In a servo's gear train, this wheel takes the drive from the motor and passes it to a small pinion fixed in its centre.

What it meets:
- Motor pinion: 7 teeth, module 0.3, 25° pressure angle, profile shift 0.53, 2.89 mm outside, 5.5 mm away. The reduction should be about 4.3:1.
- Its own pinion: 7 teeth of the same form, turned down to 2.4 mm outside where the wheel sits. The joint must carry 0.011 N m in both directions and stay square.
- Housing: a round nest 9.5 mm across. Over part of the rim a roof leaves a slot only 1.0 mm high, reaching to 3.5 mm from the wheel's axis. The gear floats 0.1 mm up and down.

It turns at up to 5,600 rpm in grease. We make 100,000 a year.

The slot under the roof limits the rim. With 1.0 mm of height and 0.1 mm of float each way, a 0.6 mm face keeps 0.1 mm clear above and below at the ends of the float. That is enough for the teeth: 0.011 N m at about 4.5 mm radius is only 2.4 N.

It is too thin to sit square on the pinion, though. A 4 mm hub therefore doubles the length of the joint to 1.2 mm. The hub stays well inside the roof's edge at 3.5 mm radius.

The wheel is brass, turned and hobbed with 30 teeth, for 4.29:1. A profile shift of -0.7 suits the 5.5 mm centre distance and keeps the outside to 9.24 mm, inside the nest.

The hole is broached to the shape of the pinion's seven teeth, 0.03 mm tight. The teeth themselves carry the torque, so no key or glue is needed.

CAD program (FreeCAD, mm):

```python
"""First wheel."""

from math import acos, cos, degrees, radians, sin, tan

import FreeCAD as App
import Part
from FreeCAD import Vector

stages = {1: (7, 30, 0.53, -0.7, 2.89, 9.24, 5.5, 0.6, 0.02), 2: (7, 27, 0.53, -1, 2.89, 8.11, 4.95, 1.2, 0.02),
          3: (8, 32, 0.3, -0.9, 3.12, 9.58, 5.8, 1.4, 0.02), 4: (8, 35, 0.3, -0.3, 3.12, 10.96, 6.45, 3.7, 0.01)}
module, pressure_angle = 0.3, 25
pinion_teeth, wheel_teeth, pinion_shift, wheel_shift, _, wheel_od, _, face_w, backlash = ({k: stage[i] for k, stage in stages.items()} for i in range(9))
seat_d, seat_tight = {1: 2.4, 2: 2.7, 3: 2.7}, 0.03  # the pinion's teeth are turned down to a spline that drives its wheel
socket_pilot_d = {1: 1.8, 2: 2.05, 3: 2.05}
seat_l, wheel_hub_d = {1: 1.2, 2: face_w[2], 3: face_w[3]}, 4  # the thin first wheel has a hub


def polar(r, angle):
    return Vector(r * cos(radians(angle)), r * sin(radians(angle)), 0)


def tooth_points(teeth, x, outside_d, thinning):
    """Radius and half angle of a tooth at its root, and at the start, middle and tip of its involute; x is the profile shift."""
    alpha, pitch_r = radians(pressure_angle), module * teeth / 2
    base_r, root_r = pitch_r * cos(alpha), pitch_r - (1.25 - x) * module
    at_base = degrees((module * (radians(90) + 2 * x * tan(alpha)) - thinning) / (2 * pitch_r) + tan(alpha) - alpha)
    start_r = max(base_r, root_r)
    radii = [start_r, 0.6 * start_r + 0.2 * outside_d, outside_d / 2]
    flank = [(r, at_base - degrees(tan(acos(base_r / r)) - acos(base_r / r))) for r in radii]
    return (root_r, flank[0][1]), flank


def gear_plan(teeth, x, outside_d, thinning):
    """An involute gear's outline, with a tooth on +X."""
    (root_r, root_half), flank = tooth_points(teeth, x, outside_d, thinning)
    (start_r, _), _, (tip_r, _) = flank
    pitch = 360 / teeth
    edges = []
    for middle in (k * pitch for k in range(teeth)):
        rising = [polar(r, middle - half) for r, half in flank]
        falling = [polar(r, middle + half) for r, half in flank[::-1]]
        root_start, root_end = polar(root_r, middle + root_half), polar(root_r, middle + pitch - root_half)
        if start_r > root_r:
            edges.append(Part.LineSegment(polar(root_r, middle - root_half), rising[0]).toShape())
        edges.append(Part.Arc(*rising).toShape())
        edges.append(Part.Arc(rising[-1], polar(tip_r, middle), falling[0]).toShape())
        edges.append(Part.Arc(*falling).toShape())
        if start_r > root_r:
            edges.append(Part.LineSegment(falling[-1], root_start).toShape())
        edges.append(Part.Arc(root_start, polar(root_r, middle + pitch / 2), root_end).toShape())
    return Part.Face(Part.Wire(edges))


def wheel_plan(stage):
    return gear_plan(wheel_teeth[stage], wheel_shift[stage], wheel_od[stage], backlash[stage])


def wheel_socket(gear):
    """Corners of the splined hole in a wheel, a press fit on the turned-down teeth of its pinion."""
    teeth = pinion_teeth[gear + 1]
    (_, root_half), (_, middle, (tip_r, tip_half)) = tooth_points(teeth, pinion_shift[gear + 1], seat_d[gear], backlash[gear + 1])
    flank = [(socket_pilot_d[gear] / 2, root_half), middle, (tip_r - seat_tight / 2, tip_half)]
    side = [(r, half - degrees(seat_tight / 4 / r)) for r, half in flank]
    tooth = [(r, -half) for r, half in side] + side[::-1]
    return [polar(r, k * 360 / teeth + half) for k in range(teeth) for r, half in tooth]


gear = 1

wheel = wheel_plan(gear).extrude(Vector(0, 0, face_w[gear]))
hub = Part.makeCylinder(wheel_hub_d / 2, seat_l[gear])
corners = wheel_socket(gear)
socket = Part.Face(Part.makePolygon(corners + corners[:1])).extrude(Vector(0, 0, seat_l[gear]))

result = wheel.fuse(hub).removeSplitter().cut(socket)
Part.show(result)
```
